Each arm of a toy robot holds a gripper clip out in front and, once plugged in, keeps the robot's back sheet from sliding down. Taking the arm's axis and the plane of the shoulder's mouth as datum, in mm: the socket is 34 high and runs from 13.3 on the torso side to 14.7 on the outer side; the back sheet is 1 thick, its inner face 39 behind, with an upright slot 11.2 × 1.6 centred 12.5 toward the torso; it tucks a flap into the socket, 13.4 to 14.4 on the outer side, from 28 behind on. The clip's soft boot is 8.4 thick where it should be held, 35 in front, and a stop 23.4 × 30.4 sits inside to take pokes. A 1.5 lead enters from the torso, 28 behind and 7 below the axis. The clip carries 10 g; the arm goes in and out without tools, and 20,000 a year serve both sides.

A box 26 × 33 mm fits the socket with 0.5 mm above and below, and leaves 24 × 31 mm inside for the stop. It is one die-cut blank of 1 mm card: the hand's face stays flat and four walls fold back from it.

The face lies 35 mm in front of the mouth. Its 8 mm hole squeezes the 8.4 mm boot, which holds the clip and its 10 g by friction.

Top and bottom reach 14 mm into the socket. The wall on the torso side runs on to the back sheet and ends in a fork of two 4 mm prongs. They spring together through the slot and catch 0.8 mm behind it, at 1.5 × 4 × 0.8/26² = 0.7% strain. The barbs are square, so a pull does not free them; they are pinched from behind.

A 3 mm gap on each side of the fork lets the lead in. Because the gaps are symmetrical, the same arm turned over fits the other shoulder.

The part in build123d (millimetres):

```python
"""Arm. The hand's face with four walls folded back; the wall toward -x runs on and locks into the back. Its origin lies on the arm's axis in the plane of the socket's mouth, 0.7 from the mouth's middle toward the torso; -x is the torso's side, +y the rear."""

import math
from build123d import *

T = 1
CREASE_R = T  # inside a fold
FOLD = CREASE_R + T  # outside a fold
PLAY = 0.3  # between two sheets that slide past each other
TIGHT = 0.1  # where a lock seats
RELIEF = 3  # the narrowest waste beside a tab or prong
PRONG_W, PRONG_L = 4, 26  # a prong bends in the card's plane: 0.7% strain over its catch, at 1.5 N
FORK = 2 * PRONG_W + RELIEF  # two prongs that are barbed outward
CATCH, BARB_L = 0.8, 5  # how far a barb stands past its slot, and its lead-in
TUCK, TUCK_R = 12, 5  # depth and corners of the back sheet's flap, which the outer wall stops short of
BODY_D = 40
BACK_Y = BODY_D - T
ARM_W, ARM_H, ARM_REACH = 26, 33, 35
ARM_SEAT = 14  # how far the arm's box reaches into the shoulder
ARM_STEP = (6, 3.5)  # one edge of the outer wall steps down: how far behind the hand's face, and how deep
HAND_HOLE = 8
X, Y, Z = Vector(1, 0, 0), Vector(0, 1, 0), Vector(0, 0, 1)


def at_x(x):
    """Sketch plane with y, z; it extrudes toward +x."""
    return Plane.YZ.offset(x)


def at_y(y):
    """Sketch plane with x, z; it extrudes toward the front."""
    return Plane.XZ.offset(-y)


def at_z(z):
    """Sketch plane with x, y; it extrudes upward."""
    return Plane.XY.offset(z)


def panel(u0, u1, v0, v1, side=None, r=TUCK_R):
    """A rectangle between its edges; the two corners toward side are rounded."""
    with BuildSketch() as sheet:
        with Locations(((u0 + u1) / 2, (v0 + v1) / 2)):
            Rectangle(abs(u1 - u0), abs(v1 - v0))
        if side:
            fillet(sheet.vertices().group_by(Axis((0, 0, 0), side))[-1], r)
    return sheet.sketch


def outline(*corners):
    """A straight-edged shape."""
    with BuildSketch() as shape:
        with BuildLine():
            Polyline(*corners, close=True)
        make_face()
    return shape.sketch


def fork(u, v, toward, ramp=90, wide=FORK):
    """Two prongs that spring together to pass a sheet at u, v, toward that angle. Square barbs are pinched to let go; ramped ones are pulled."""
    reach, barb = T + TIGHT, wide / 2 + TIGHT + CATCH
    crest = reach + (TIGHT + CATCH) * math.tan(math.radians(90 - ramp))
    prong = [(reach - PRONG_L, RELIEF / 2), (crest + BARB_L, RELIEF / 2), (crest + BARB_L, wide / 2 - T), (crest, barb), (reach, wide / 2), (reach - PRONG_L, wide / 2)]
    with BuildSketch() as prongs:
        add(outline(*prong))
        mirror(about=Plane.XZ)
    return prongs.sketch.moved(Location((u, v), toward))


def fork_room(u, v, toward, wide=FORK):
    """What is cut out of a panel, so that its fork stands free."""
    return panel(T + TIGHT - PRONG_L, 0, -wide / 2 - RELIEF, wide / 2 + RELIEF).moved(Location((u, v), toward))


def crease(corner, length, one, other):
    """A square fold. corner: the middle of its outer edge, as if it were sharp; one, other: the ways in which the two panels leave it."""
    with BuildPart() as fold:
        with BuildSketch(Plane(Vector(corner) + (one + other) * FOLD, x_dir=-one, z_dir=one.cross(other))):
            Circle(FOLD)
            Circle(CREASE_R, mode=Mode.SUBTRACT)
            Rectangle(FOLD, FOLD, align=Align.MIN, mode=Mode.INTERSECT)
        extrude(amount=length / 2, both=True)
    return fold.part


w, h, face = ARM_W / 2, ARM_H / 2, -ARM_REACH
root, wall = face + FOLD, h - T - PLAY
with BuildPart() as arm:
    with BuildSketch(at_y(face + T)):
        Rectangle(ARM_W - 2 * FOLD, ARM_H - 2 * FOLD)
        Circle(HAND_HOLE / 2, mode=Mode.SUBTRACT)
    extrude(amount=T)
    for way in (-1, 1):
        add(crease((0, face, way * h), ARM_W - 2 * FOLD, Z * -way, Y))
        with BuildSketch(at_z(way * h)):  # top and bottom
            add(panel(-w + FOLD, w - FOLD, root, root + T))
            add(panel(-w, w, root + T, ARM_SEAT, Y, FOLD))
        extrude(amount=-way * T)
        add(crease((way * w, face, 0), ARM_H - 2 * FOLD, X * -way, Y))
        with BuildSketch(at_x(way * w)):  # side walls, between them
            add(panel(root, root + T, -h + FOLD, h - FOLD))
            add(panel(root + T, BACK_Y if way < 0 else BODY_D - TUCK - T, -wall, wall, X, FOLD))
            if way < 0:  # the lead lies in the gap beside the fork
                add(fork_room(BACK_Y, 0, 0), mode=Mode.SUBTRACT)
                add(fork(BACK_Y, 0, 0))
            else:
                add(panel(face + ARM_STEP[0], BODY_D, -wall, ARM_STEP[1] - wall), mode=Mode.SUBTRACT)
        extrude(amount=-way * T)

result = arm.part
```
